Behind a robot's shoulder, cables bend through an opening in a sloping face, and need a hood.

Datum: the point where the turret's vertical axis pierces that face. The face falls to the rear at 55° from level; distances run down the slope.
- Opening: 12 to 142 mm down, up to 50 mm to each side; from 110 mm down it narrows evenly, to 20 mm to each side at its lower end.
- M4 threads: 16 mm down and 60 mm to each side; 126 mm down and 52 mm to each side.
- The turret has a radius of 93 mm, and the hood may not stand out beyond it.
- Shoulder cheeks stand 70 mm to each side.
- When the upper arm leans back on its stop, its bumpers lie in a plane that crosses the face 2 mm down and leans 13° down the slope.
- Leave 20 mm over the opening's middle for the cables.
- Knocks, IP40, 800 a year.

The neighbours shape this hood on every side. Its rear is part of the turret's 93 mm cylinder. Its upper end is a flat wall parallel to the bumpers' plane, 2 mm behind it, so the upper arm can lean back fully. At the seat it is 136 mm wide, 2 mm from each cheek.

Between these, the crown is an arch of R94 about a level axis. It stands about 43 mm above the seat at its highest, and so leaves about 40 mm inside, twice what the cables need. Its side edges are rounded by 24 mm, so that knocks slide off.

It is injection-moulded in ABS with 2.5 mm walls, and leaves the mould square to the seat, with 3° of draft on its sides. The M4 screws bear on floors 3 mm thick that lie on the seat itself, in wells open to the outside, so short screws do.

The lower two screws sit 124 mm down and 50 mm to each side, a little inward of the brief's threads. At the brief's 126 mm and 52 mm the turret's cylinder cuts the top of the floor off 2.6 mm from the screw's axis, so a button head of 7.6 mm overhangs it by 1.2 mm and stands about 1 mm out beyond the turret. At 124 mm and 50 mm the floor reaches 5.4 mm from the axis and carries the whole head, which stays inside the turret's radius, and the opening's slanting edge is still over 9 mm from the axis. The turret's designer is asked to move these two threads in the face to the same place, 2 mm up the slope and 2 mm toward the middle. This must be agreed before the mould is made: the hood's lower holes lie 2.8 mm from the brief's threads, and their screws would not enter them.

The part in build123d (millimetres):

```python
"""Centre cover.

The origin is the brief's datum: z points square out of the sloping face and x up the slope, so places down the slope are negative.
The hood is first drawn upright, with z up from the robot's mounting face, and moved to the datum last.
J1 is the turret's axis and J2 the shoulder's; arm 1 is the turret with its cheeks, and arm 2 the upper arm.
"""

import functools
import math
from build123d import *

SHOULDER_X, SHOULDER_Z = 100, 472  # J2 from J1 and from the mounting face
LIMITS = {"J1": (-240, 240), "J2": (-158, 65), "J3": (-61, 202), "J4": (-200, 200), "J5": (-135, 135), "J6": (-360, 360)}
CAST_DRAFT = 1
BLEND_R = 3
CORE_R = 3  # corners of the large cores
SKIN = 2.5  # wall of the covers
SKIN_R = SKIN / 2  # their inside corners
DRAFT = 3  # of the covers
WELL_D, POST_D = 10.5, 8.5  # screw wells of the covers, and the posts under them
WELL_DRAFT, POST_FLARE = 1.5, 1.3  # a post widens into its well over twice this height
WELL_FLOOR = 3
FAR = 700  # beyond every piece
TURRET_R = 93
ROOF_Z, SLOPE = 427, 55  # the centre cover's seat falls to the rear from the roof's edge
DOME_Z, DOME_HALF = 340, 68
DOME_SCREWS = [(u, s * v) for u, v in ((-16, 60), (-124, 50)) for s in (-1, 1)]  # the lower two far enough in that their floors carry the whole heads
TRUNK = [(-75, -3, 0), (66, 35, 0), (44, 88, 6), (41, 200, 44), (-20, 190, 0), (-81, 163, 12)]
J2_PAD = (22, 40, 6)
J2_PAD_LEVERS = (43, 58)
J2_OVERRUN = 1
CLEAR = {3: 3.4, 4: 4.5, 5: 5.5, 6: 6.6}
X, Y, Z = Vector(1, 0, 0), Vector(0, 1, 0), Vector(0, 0, 1)
PLAN, SIDE, END = (Plane.XY, Z), (Plane.XZ, Y), (Plane.YZ, X)  # sketches in x y, x z and y z, and the way they are drawn out
CUT, KEEP = Mode.SUBTRACT, Mode.INTERSECT


def polar(r, angle, at=(0, 0)):
    return at[0] + r * math.cos(math.radians(angle)), at[1] + r * math.sin(math.radians(angle))


def frame(origin, z, x=None):
    return Plane(Vector(origin), x_dir=x, z_dir=z).location


def spots(where, points, level=0):
    """Points of a view or of a frame, at that level."""
    if isinstance(where, tuple):
        return [where[0].from_local_coords(p) + where[1] * level for p in points]
    return [(where * Pos(*p, level)).position for p in points]


def toward(place, way=Z):
    return (place * Pos(way)).position - place.position


OTHER_CHEEK = Rot(180, 0, 0)
DOME_SEAT = Pos(0, 0, ROOF_Z) * Rot(0, -SLOPE, 0)


def disc(d, *at):
    with BuildSketch() as s:
        with Locations(*(at or [(0, 0)])):
            Circle(d / 2)
    return s.sketch


def rounded(corners):
    """A polygon of (x, y) or (x, y, radius)."""
    if sum(a[0] * b[1] - a[1] * b[0] for a, b in zip(corners, corners[1:] + corners[:1])) < 0:
        corners = corners[::-1]
    with BuildSketch() as s:
        Polygon(*[c[:2] for c in corners], align=None)
        for x, y, r in (c for c in corners if len(c) > 2 and c[2] > 0):
            fillet(s.vertices().sort_by_distance((x, y, 0))[0], r)
    return s.sketch


def oblong(x0, x1, y0, y1, r=0):
    return rounded([(x0, y0, r), (x1, y0, r), (x1, y1, r), (x0, y1, r)])


def fall(run):
    """What a cast wall leans in over that height."""
    return abs(run) * math.tan(math.radians(CAST_DRAFT))


def laid(sketch, where, level):
    return (Pos(where[1] * level) * where[0].location if isinstance(where, tuple) else where * Pos(0, 0, level)) * sketch


def pad(sketch, where, a, b, mode=Mode.ADD, taper=0):
    """Draws a sketch out from level a to level b."""
    way = (where[1] if isinstance(where, tuple) else toward(where)) * math.copysign(1, b - a)
    faces = [f if f.normal_at().dot(way) > 0 else -f for f in laid(sketch, where, a).faces()]
    return extrude(faces, abs(b - a), dir=None if taper else way, taper=taper, mode=mode)


def blend(builder, r=BLEND_R, where=lambda edge: True):
    """Rounds the corners in which the last feature met the part."""
    fillet([e for e in builder.edges(Select.NEW) if where(e)], r)


def above(edge, seat):
    return (edge.center() - seat.position).dot(toward(seat)) > 0.01


def round_off(builder, r=CORE_R, where=lambda edge: True):
    """Rounds the sharp edges of a core."""
    sharp = lambda e, faces: len(faces) == 2 and faces[0].normal_at(e @ 0.5).get_angle(faces[1].normal_at(e @ 0.5)) > 25
    fillet([e for e in builder.edges() if where(e) and sharp(e, [f for f in builder.faces() if e in f.edges()])], r)


def stop_face(k):
    """The flat of arm 2 that meets the front (0) or the rear (1) bumpers, at their middle: z out of it, x along it."""
    a, b = (Vector(x, 0, z) for x, z, _ in (TRUNK[1:3], (TRUNK[0], TRUNK[-1]))[k])
    along = (b - a).normalized()
    foot = a - along * a.dot(along)
    return frame(foot + along * J2_PAD_LEVERS[k], foot, along)


def stop_seat(k):
    """The flat of arm 1 that then lies a bumper's thickness from it."""
    angle = LIMITS["J2"][k] + (2 * k - 1) * J2_OVERRUN
    return Pos(SHOULDER_X, 0, SHOULDER_Z) * Rot(0, -angle, 0) * stop_face(k) * Pos(0, 0, J2_PAD[2]) * OTHER_CHEEK


def well(profile):
    """A round end about z through (radius, z, corner), drawn out along x past the rim."""
    with BuildPart() as p:
        revolve(laid(rounded([(0, profile[0][1]), *profile, (0, profile[-1][1])]), END, 0), Axis.Z, 180)
        pad(rounded([*profile, *[(-r, z, corner) for r, z, corner in profile[::-1]]]), END, 0, 25)
    return p.part


def wells(builder, screws, where, seat, floor, top, inset):
    """Screw wells, open to the rim, in a skin; or the walls round them in a room, with a post under a deep one. screws: (place, outward angle)."""
    up, slope = where[1] if isinstance(where, tuple) else toward(where), math.tan(math.radians(WELL_DRAFT))
    r, under, past = WELL_D / 2 + 0.8 * inset, floor - inset, seat - 1
    wall = lambda z, corner=0: (r + (z - under) * slope, z, corner)
    if not inset:
        profile = [wall(floor, SKIN_R)]
    elif floor - seat > WELL_FLOOR:
        profile = [(POST_D / 2, past, 0), (POST_D / 2 + fall(under - past), under - POST_FLARE, SKIN), wall(under + POST_FLARE, SKIN)]
    else:
        profile = [wall(past)]
    tool = well([*profile, wall(top)])
    for at, out in screws:
        place, ahead = spots(where, [at, polar(1, out, at)])
        add(frame(place, up, ahead - place) * tool, mode=CUT)
        if inset:
            blend(builder, SKIN_R, lambda e: (e.center() - place).dot(up) > seat + 0.01)
        else:
            pad(disc(CLEAR[4], at), where, seat, floor + 1, CUT, taper=-0.6)


@functools.cache
def dome_shell(t):
    r, lean = TURRET_R - t, 60 * math.tan(math.radians(DRAFT))
    with BuildPart() as p:
        pad(disc(2 * r + 2, (0, DOME_Z - 1)) + oblong(-r - 1, r + 1, 200, DOME_Z - 1), SIDE, t - DOME_HALF - 4, DOME_HALF + 4 - t)
        fillet([e for e in p.edges() if abs(e.center().Y) > 1 and e.center().Z > 201], 24 - t)
        pad(disc(2 * r), PLAN, 0, FAR, KEEP)
        split(bisect_by=Plane(stop_seat(1)).offset(-2 - t), keep=Keep.BOTTOM)  # clear of arm 2 on its bumpers
        pad(oblong(-200, -1 - t, t - DOME_HALF, DOME_HALF - t, 5 + lean), DOME_SEAT, 0, 60, KEEP, taper=DRAFT)
        if t:
            round_off(p, SKIN, lambda e: above(e, DOME_SEAT))
        wells(p, list(zip(DOME_SCREWS, [-90, 90, -135, 135])), DOME_SEAT, 0, WELL_FLOOR, 50, t)
    return DOME_SEAT.inverse() * p.part


shell = dome_shell
right = False

with BuildPart() as p:
    add(shell(0))
    add(shell(SKIN), mode=CUT)
    if right:
        mirror(about=Plane.XZ, mode=Mode.REPLACE)

result = p.part
```
